An unmanned helicopter has two upright frame plates. Spacers between them carry its trays, decks and formers.

- The plates' inner faces are 212 mm apart. At each end one M6 x 16 screw comes in through a 4 mm plate, on the spacer's axis.
- The carried sheet lies on one long face, 8 mm from that axis, and is held by two M6 screws 80 mm either side of the middle.
- Worst load: a 50 kg payload at three times its weight hangs on two spacers 260 mm apart, 25 mm off their middle. That is 440 N at each sheet screw of the nearer one.
- Not over 125 g each, as every gram costs fuel.
- Outdoor air, some oil mist.
- 180 a year; all positions use the same piece.

One piece for every position means a plain bar: 16 mm square 6061, sawn to 212 mm and drilled. The carried face then lies 8 mm from the axis with no milling.

Each end has an M6 thread 15 mm deep; the screw uses 12 mm. Its drill stops 18 mm in, 5 mm short of the cross hole for the sheet screw. The cross holes are tapped right through, so a sheet can be screwed to either side.

The load acts 26 mm from the frame plate: 440 N × 26 mm = 11.4 N m. At the cross hole 10 mm of width is left, which gives 27 MPa.

With so little stress, material can go. Nine 10 mm holes at 15 mm pitch run through the sides, where they leave top and bottom whole. They take out about 30 g and bring the bar from 141 to 111 g.

CAD program (OpenSCAD, mm):

```openscad
// Cross bar.

$fn = 96;

eps = 0.01;

SIDE_X = 106;
BAR = 16;
BAR_HOLES = 80;
PITCH = 1;  // M6, ISO 261

// Drilled down from the origin.
module hole(d, depth) {
    translate([0, 0, -depth])
        cylinder(d = d, h = depth + eps);
}

// Blind thread, drilled three pitches deeper.
module tap(d, depth) {
    hole(d, depth);
    hole(d - PITCH, depth + 3 * PITCH);
}

difference() {
    cube([2 * SIDE_X, BAR, BAR], center = true);

    for (side = [1, -1]) {
        translate([side * SIDE_X, 0, 0])
            rotate([0, side * 90, 0])
                tap(6, 15);

        translate([side * BAR_HOLES, 0, BAR / 2])
            hole(6, BAR + eps);
    }

    for (x = [20 - BAR_HOLES : 15 : BAR_HOLES - 20])
        translate([x, BAR / 2, 0])
            rotate([-90, 0, 0])
                hole(10, BAR + eps);
}
```
